- Carries and cools three power modules, 600 W together, in 40 °C air. 5,000 a year.
- Datum: fan-end face x = 0, body toward -x; mid-plane y = 0; underside z = 0.
- Module bases, 31.5 x 91.5 mm, lie on top at x = -65, -115, -165, long side across; M5 screws at y = ±40 reach 11.2 mm below the top. Flat within 0.05 mm.
- Fan 120 mm square on the end, centred at z = 73; four M4 on a 105 mm square, 8.7 mm deep. About 30 l/s.
- M3 on top, up to 6.1 mm deep: (-11.5, -17), (-28.5, -34), (-11.5, 4), (-28.5, -13), (-14, 13), (-14, 55).
- An M6 earth screw, 12.8 mm deep, at the far end; an M4 near the fan.
- Feet on both sides: M5 screws at z = 13, near both ends.
- Room 225 x 140 x 160 mm; up to 3.8 kg.

The section is the same along the whole length, so I extrude it in 6063-T6, saw it at 200 mm, mill the top flat and tap the holes.

Heat enters from above. A 12 mm deck spreads it into two spine walls, which carry it down to eight fins a side and six more under each splayed leg. That is about 0.35 m² of fin face. With 40 W/m²K assumed, 600 W puts it some 43 K above the passing air.

The gap between the walls opens downwards, so the die needs no hollow core.

Thick rails at the four corners take the fan screws; the lower ones have a bead round the hole. The module screws enter through 3.5 mm deep slots and keep 7.7 mm of thread. The M6 earth hole, 16.5 mm deep, runs into a spine wall. Side slots hold DIN 557 square nuts, so the feet need no tapped holes.

Mass is about 3.3 kg.

CAD program (CadQuery, mm):

```python
"""Heat sink."""

import math

import cadquery as cq

SIDES = (-1, 1)
SINK_L, SINK_W, SINK_H = 200, 125, 135
DECK_T, RAIL_W, TOP_RAIL_H, LOW_RAIL_H = 12, 16.5, 15, 22
FINS, FIN_PITCH, FIN_TOP, FIN_REACH, FIN_ROOT, FIN_TIP = 8, 11, 111, 53, 2.8, 1.8
SPINE_TOP, SPINE_WAIST, WAIST_Z, LEG_END = 20, 16.5, 66, 49
CHANNEL_TOP, CHANNEL, LEG_FOOT_Z = 4.5, 5.5, 19  # half the air way between the spine walls, and where the legs end inside
COMB_FINS, COMB_PITCH, COMB_Z, COMB_ROOT, COMB_TIP = 6, 6.6, 15, 2.3, 1.6  # hang from each leg into the fan's stream
NUT_SLOT = (5.3, 2, 8.5, 7.5)  # mouth, lip, width, depth: for DIN 557 M5 square nuts
DECK_SLOT = (5.3, 3.5)  # width, depth; tapped M5 through their floors, 80 apart
EDGE_SLOT = (4.4, 1.8, 7.3, 5)
BASE_SLOT = (6.3, 2, 8.3, 6.5)
FOOT_SLOT_Z, EDGE_SLOT_Z = 13, 128.5
EARTH_AT, BOND_AT = (-191, 14.5), (-34, 51)  # M6 for the cabinet's earth lead, M4 for the fan's
FAN_PITCH = 105
FAN_Z = 73
MODULE_X, MODULE_PITCH = -115, 50
FIX_PITCH = 80
BLOCK_AT = (-14, 34)
BLOCK_FIX = 42
STAT_X, STAT_Y, STAT_PITCH, STAT_TURN, FLANGE_TURN, STAT_FIX = -20, -25.5, 21, -30, -15, 24
MODULES = [MODULE_X + k * MODULE_PITCH for k in (-1, 0, 1)]
FAN_HOLES = [(a * FAN_PITCH / 2, b * FAN_PITCH / 2) for a in SIDES for b in SIDES]
BLOCK_HOLES = [(BLOCK_AT[0], BLOCK_AT[1] + s * BLOCK_FIX / 2) for s in SIDES]
FLANGE_ANGLE = math.radians(STAT_TURN + FLANGE_TURN)
STAT_HOLES = [(STAT_X - s * STAT_FIX / 2 * math.sin(FLANGE_ANGLE),
               STAT_Y + k * STAT_PITCH + s * STAT_FIX / 2 * math.cos(FLANGE_ANGLE)) for k in (0, 1) for s in SIDES]
DECK_HOLES = {3: STAT_HOLES + BLOCK_HOLES, 4: [BOND_AT],
              5: [(x, s * FIX_PITCH / 2) for s in SIDES for x in MODULES], 6: [EARTH_AT]}
TAPPED = {3: (2.5, 7.5, 9), 4: (3.3, 10, 11.5), 5: (4.2, 14, 16), 6: (5, 14.5, 16.5)}  # drill, thread depth, hole depth


def t_slot(mouth, lip, width, depth):
    """A nut slot that opens at the origin and runs in toward -Z, along the whole sink."""
    pocket = (cq.Workplane("YZ").center(0, -(lip + depth) / 2).rect(width, depth - lip)
              .extrude(-SINK_L).edges("|X").fillet(0.4))
    return pocket.union(cq.Workplane("YZ").rect(mouth, 2 * lip + 1).extrude(-SINK_L))


def fin(length, root, tip):
    """A tapered fin that points along +Y, its round tip about the origin."""
    return (cq.Workplane("YZ").moveTo(0, tip / 2).lineTo(-length, root / 2).lineTo(-length, -root / 2)
            .lineTo(0, -tip / 2).threePointArc((tip / 2, 0), (0, tip / 2)).close().extrude(-SINK_L))


def half_sink():
    """The extruded half of the sink on the +Y side."""
    edge, inner, under = SINK_W / 2, SINK_W / 2 - RAIL_W, SINK_H - DECK_T
    splay, fall = (LEG_END - SPINE_WAIST) / (WAIST_Z - LOW_RAIL_H), (WAIST_Z - LEG_FOOT_Z) / (inner - CHANNEL)
    body = (
        cq.Workplane("YZ")
        .polyline([(0, SINK_H), (0, under), (CHANNEL_TOP, under), (CHANNEL, WAIST_Z), (inner, LEG_FOOT_Z),
                   (inner, 0), (edge, 0), (edge, LOW_RAIL_H), (LEG_END, LOW_RAIL_H), (SPINE_WAIST, WAIST_Z),
                   (SPINE_WAIST, FIN_TOP - 2 * FIN_PITCH), (SPINE_TOP, under), (inner - 3, under),
                   (inner, SINK_H - TOP_RAIL_H), (edge, SINK_H - TOP_RAIL_H), (edge, SINK_H)])
        .close()
        .extrude(-SINK_L)
    )
    body = body.edges("|X").filter(
        lambda e: abs(e.Center().z - under) < 0.01 and 1 < e.Center().y < SPINE_TOP + 1).fillet(3)
    body = body.edges("|X").filter(
        lambda e: (e.Center().y > edge - 0.01 or e.Center().z < 0.01) and e.Center().z < SINK_H - 1).fillet(0.5)
    # bead for the lower fan screw
    body = body.union(cq.Workplane("YZ").center(FAN_PITCH / 2, FAN_Z - FAN_PITCH / 2).circle(4.2).extrude(-SINK_L))

    for k in range(FINS):
        y, z = FIN_REACH - FIN_TIP / 2, FIN_TOP - k * FIN_PITCH
        length = y - SPINE_WAIST + 3 - max(WAIST_Z - z, 0) * splay
        body = body.union(fin(length, FIN_ROOT, FIN_TIP).translate((0, y, z)))
    for k in range(COMB_FINS):
        length = WAIST_Z - COMB_Z - max(k * COMB_PITCH * fall - 1, 0)
        body = body.union(fin(length, COMB_ROOT, COMB_TIP).rotate((0, 0, 0), (1, 0, 0), -90)
                          .translate((0, CHANNEL + COMB_ROOT / 2 + k * COMB_PITCH, COMB_Z)))
    # the roots of all fins
    body = body.edges("|X").filter(
        lambda e: CHANNEL + 1 < e.Center().y < inner - 1 and LEG_FOOT_Z < e.Center().z < FIN_TOP + 5).fillet(1)

    body = body.cut(cq.Workplane("YZ").center(FIX_PITCH / 2, SINK_H).rect(DECK_SLOT[0], 2 * DECK_SLOT[1])
                    .extrude(-SINK_L).edges("|X").fillet(0.4))
    for (y, z), turn, slot in (((edge, EDGE_SLOT_Z), -90, EDGE_SLOT), ((edge, FOOT_SLOT_Z), -90, NUT_SLOT),
                               ((edge - RAIL_W / 2, 0), 180, BASE_SLOT)):
        body = body.cut(t_slot(*slot).rotate((0, 0, 0), (1, 0, 0), turn).translate((0, y, z)))
    return body


holes = [(d, "XY", (0, 0, SINK_H), places) for d, places in DECK_HOLES.items()]
holes += [(4, "YZ", (0, 0, FAN_Z), FAN_HOLES)]
half = half_sink()
sink = half.union(half.mirror("XZ"))
for d, plane, origin, places in holes:
    drill, thread_depth, depth = TAPPED[d]
    for diameter, deep in ((d, thread_depth), (drill, depth)):
        sink = sink.cut(cq.Workplane(plane, origin=origin).pushPoints(places).circle(diameter / 2).extrude(-deep))

result = sink
```
